This cover closes the front of an analyzer between its doors and its rack track, 500 a year. Measure lengths leftward from the seam with the loader, depths forward from the deck's front edge, and heights from the floor. The track's covers end at depth 124.5 and height 930; the doors end at height 684; the side panel's outer face is at length 1,599.5. At the seam the loader's own cover has its front at depth 215. A gate motor at length 1,250 reaches depth 155 and height 924. Four M5 holes under the frame's rails, at lengths 160, 664, 934 and 1,438, height 690 and depth 65, can carry it. It is wiped with disinfectant.

A cover 1.6 m long at 500 a year doesn't repay an injection mould, so it is vacuum formed in ABS, with a wall of 3 mm. It is drawn from the front, and so the top falls 2° toward the front and the left end leans 4°.

For most of its length the front stands at depth 175, which leaves 17 mm between its inner face and the gate motor. The top is closer: its inner face passes 2 mm over the motor. Between lengths 285 and 190 it steps out to 215 and meets the loader's cover flush. Radii of 90 mm lead the sheet through the step, and the left corner has 40 mm.

The lower edge is at height 688, 4 mm above the doors. Four steel brackets, bonded inside the front, reach back under the rails and are screwed up into their holes. The back, the underside and the seam end are open, so that the trimmed shell slides on from the front with its brackets. The top's front edge is rounded by 7 mm.

The model, in build123d:

```python
"""Analyzer fascia. x = 0 is the seam, y = 0 the deck's front edge and z = 0 the floor; lengths run toward -x and depths toward -y."""

import math
from build123d import *

LEFT = -1598
RIGHT = 715
DECK = 930
GAP = 0.5
SKIN = 1.5
FASCIA_LOW = 688
FASCIA_BACK = -125
FASCIA_LEFT = -175
FASCIA_RIGHT = -215
FASCIA_STEP = (-285, -190)
SHELL, DRAFT = 3, 3  # wall, and a default draft that this cover doesn't use: its top has 2 degrees and its left end 4
CUT = Mode.SUBTRACT


def lean(high, draft=DRAFT):
    return high * math.tan(math.radians(draft))


def across(axis, a0, a1):
    return {"z": Plane.XY.offset(a0), "x": Plane.YZ.offset(a0), "y": Plane.XZ.offset(-a1)}[axis]


def outline(points):
    """A face through (u, v) or (u, v, corner radius)."""
    corners = [Vector(*p[:2]) for p in points]
    edges, ends = [], []
    for k, p in enumerate(points):
        here = corners[k]
        a, b = (corners[k - 1] - here).normalized(), (corners[(k + 1) % len(points)] - here).normalized()
        if len(p) > 2 and p[2]:
            half = math.radians(a.get_angle(b)) / 2
            ends.append((here + a * (p[2] / math.tan(half)), here + b * (p[2] / math.tan(half))))
            edges.append(Edge.make_three_point_arc(ends[-1][0], here + (a + b).normalized() * (p[2] / math.sin(half) - p[2]), ends[-1][1]))
        else:
            ends.append((here, here))
    edges += [Edge.make_line(ends[k - 1][1], ends[k][0]) for k in range(len(ends)) if (ends[k - 1][1] - ends[k][0]).length > 1e-6]
    face = Face(Wire(edges))
    return face if face.normal_at().Z > 0 else -face


def prism(points, a0, a1, axis="z", mode=Mode.ADD):
    plane = across(axis, a0, a1)
    extrude(plane * outline(points), a1 - a0, dir=plane.z_dir, mode=mode)


def fascia_body(plan, inset, low, back):
    # It is drawn over a tool from the front, so the top and the left end lean by a draft
    fall = lambda y: DECK - inset - lean(FASCIA_BACK - y, 2)
    with BuildPart() as body:
        prism(plan, low, DECK + 5)
        prism([(-300, fall(-300)), (back + 1, fall(back + 1)), (back + 1, DECK + 9), (-300, DECK + 9)], LEFT - 50, RIGHT + 50, "x", CUT)
        top = body.faces().sort_by(Axis.Z)[-1]
        fillet([e for e in top.edges() if e.center().Y < back - 1 and not (e.geom_type == GeomType.LINE and abs(e.tangent_at().Y) > 0.999)], 7 - inset)
    return body.part


def analyzer_fascia_body(inset, low=FASCIA_LOW, back=FASCIA_BACK, right=-GAP):
    left, (a, b), slip = LEFT - SKIN + inset, FASCIA_STEP, inset * 0.2
    plan = [(left - lean(back - FASCIA_BACK, 4), back), (left + lean(FASCIA_BACK - FASCIA_LEFT - inset, 4), FASCIA_LEFT + inset, 40 - inset), (a + slip, FASCIA_LEFT + inset, 90 + inset),
            (b + slip, FASCIA_RIGHT + inset, 90 - inset), (right, FASCIA_RIGHT + inset), (right, back)]
    return fascia_body(plan, inset, low, back)


with BuildPart() as part:
    add(analyzer_fascia_body(0))
    add(analyzer_fascia_body(SHELL), mode=CUT)

result = part.part
```
